- Presses on moving stainless strip and feeds welding current into it, up to 375 A all shift. Hot and dusty; the tip wears and is changed on site.
- Datum: the flat seat of the swinging holder behind the part, and the tip's lower end.
- Holder: its seat starts 148 mm up; an M5 screw comes through it at 156 mm.
- Current comes by a braid with a flat end, on the front, by an M6 screw at 172 mm that goes on into the holder.
- Strip: its plane leans 20° to the seat's plane and cuts it 15.4 mm above the tip.
- Spring: pushes from the front at 118 mm with 290 N through a 20 mm cup, which must not wander. The cup's floor lies 8 mm in front of the seat's plane. The tip then presses with 120 N.
- Fingers stand side by side at 28.5 mm pitch.
- 120 per year.

Current decides the material: copper, milled on edge from bar and drilled from both faces.

The width is 27 mm, which leaves 1.5 mm between neighbours. At 12 mm thick, the thinnest section is at the spring cup's pocket, 27 x 12 - 20.5 x 4 = 242 mm², or 1.5 A/mm². Bending there is 120 N x 110 mm = 13 N m. Counting only the 8 mm left under the pocket, that is 13,200 / 288 = 46 MPa.

The tip is bevelled at 20° so that it lies flat on the strip. The land is 16 mm high across the full width, about 440 mm² of contact. Copper wears there, so only two screws hold the finger. The crossbar that the spring pushes from must come off before them: the cup sits 4 mm deep in the finger and can back out only 1.4 mm before it meets that bar.

The pocket, 20.5 mm across and 4 mm deep, keeps the cup in place. The M5 hole is tapped in the finger and the M6 hole is plain, so both screws tighten it against the holder.

The model, in build123d:

```python
"""Finger. z runs up from the tip's lower end, y back from the front face; the holder's seat is the plane y = 12."""

from math import cos, radians, tan
from build123d import *

def both(size, middle=0):
    return middle - size, middle + size


PITCH = {3: 0.5, 4: 0.7, 5: 0.8, 6: 1, 8: 1.25, 10: 1.5, 12: 1.75, 16: 2, 18: 2.5, 20: 2.5}
CLEAR = {3: 3.4, 4: 4.5, 5: 5.5, 6: 6.6, 8: 9, 10: 11, 12: 13.5, 16: 17.5}
TAP_DRILL = {3: 2.5, 4: 3.3, 5: 4.2, 6: 5, 8: 6.8, 10: 8.5, 12: 10.2, 16: 14}
DRILL_POINT = 140
ROLL_D = 50
STRIP_Y = -ROLL_D / 2
JAW_AT, JAW_SLOPE = (0, -31, -316), 20
FINGER_W = 27
FINGER_T = 12
FINGER_L = 190
BRAID_SCREW_Z = 172
HOLDER_SCREW_Z = 156
CROSSBAR_Z = 118
FINGER_POCKET = 4
CUP_D = 20
SUBTRACT = Mode.SUBTRACT
TURN = {"+x": Rot(0, 90, 0), "-x": Rot(0, -90, 0), "+y": Rot(-90, 0, 0), "-y": Rot(90, 0, 0), "+z": Rot(0, 0, 0), "-z": Rot(180, 0, 0)}


def across(axis, at):
    """The sketch plane square to an axis; its own axes are the other two, in their order."""
    return {"x": Plane.YZ.offset(at), "y": Plane.XZ.offset(-at), "z": Plane.XY.offset(at)}[axis]


def on(side, at, points=((0, 0),)):
    """Places on the face that looks to that side, each with its z out of the face."""
    return [Location(across(side[1], at).from_local_coords(p)) * TURN[side] for p in points]


def outline(points):
    """A sketch through corners (a, b), or (a, b, radius) where they are round."""
    with BuildSketch() as sketch:
        corners = [p[:2] for p in points]
        clockwise = sum(a[0] * b[1] - a[1] * b[0] for a, b in zip(corners, corners[1:] + corners[:1])) < 0
        Polygon(*(corners[::-1] if clockwise else corners), align=None)
        for a, b, radius in (p for p in points if len(p) > 2 and p[2]):
            fillet(sketch.vertices().sort_by_distance((a, b, 0))[0], radius)
    return sketch.sketch


def pad(axis, span, sketch, mode=Mode.ADD):
    """Extrudes a sketch along an axis from one level to the other."""
    way = {"x": (1, 0, 0), "y": (0, 1, 0), "z": (0, 0, 1)}[axis]
    extrude(sketch.moved(across(axis, min(span)).location), abs(span[1] - span[0]), dir=way, mode=mode)


def chamfered(points):
    """The corners (r, z) of a half section given as (d, z), with each (d, z, chamfer) cut off."""
    corners = []
    for before, point, after in zip(points[-1:] + points[:-1], points, points[1:] + points[:1]):
        here = Vector(point[0] / 2, point[1])
        cuts = [here + (Vector(n[0] / 2, n[1]) - here).normalized() * point[2] for n in (before, after)] if len(point) > 2 else [here]
        corners += [(c.X, c.Y) for c in cuts]
    return corners


def spun(points):
    """The solid of a half section about z."""
    return Solid.revolve(Face(Wire.make_polygon([(r, 0, z) for r, z in chamfered(points)])), 360, Axis.Z)


def hole(places, d, depth, blind=False, thread=0, fit=False, bore=None, sink=None, lead=0):
    """Holes from the faces at those places. thread: its pitch; fit: reamed or bored to H7; bore: a counterbore's diameter and depth; sink: a countersink's diameter; lead: a chamfer."""
    mouth = [(bore[0], 0), (bore[0], -bore[1]), (d, -bore[1])] if bore else [(sink or d + 2 * lead, 0), (d, (d - sink) / 2 if sink else -lead)] if sink or lead else [(d, 0)]
    core, end = (TAP_DRILL[d], depth + 2 * thread) if thread and blind else (d, depth)
    floor = [(core, -depth), (core, -end)] if core < d else []
    point = core / 2 / tan(radians(DRILL_POINT / 2)) if blind else 0
    with Locations(*places):
        add(spun([(0, 0), *mouth, (d, -depth), *floor, (0, -end - point)]), mode=SUBTRACT)


def clearance(places, m, depth):
    hole(places, CLEAR[m], depth)


def tapped(places, m, depth, blind=False):
    hole(places, m, depth, blind, thread=PITCH[m])


with BuildPart() as finger:
    land = (STRIP_Y - JAW_AT[1]) / cos(radians(JAW_SLOPE))
    pad("x", both(FINGER_W / 2), outline([(0, 0), (land, 0), (FINGER_T, (FINGER_T - land) / tan(radians(JAW_SLOPE))), (FINGER_T, FINGER_L), (0, FINGER_L)]))
    clearance(on("-y", 0, [(0, BRAID_SCREW_Z)]), 6, FINGER_T)
    tapped(on("+y", FINGER_T, [(0, HOLDER_SCREW_Z)]), 5, FINGER_T)
    hole(on("-y", 0, [(0, CROSSBAR_Z)]), CUP_D + 0.5, FINGER_POCKET)

result = finger.part
```
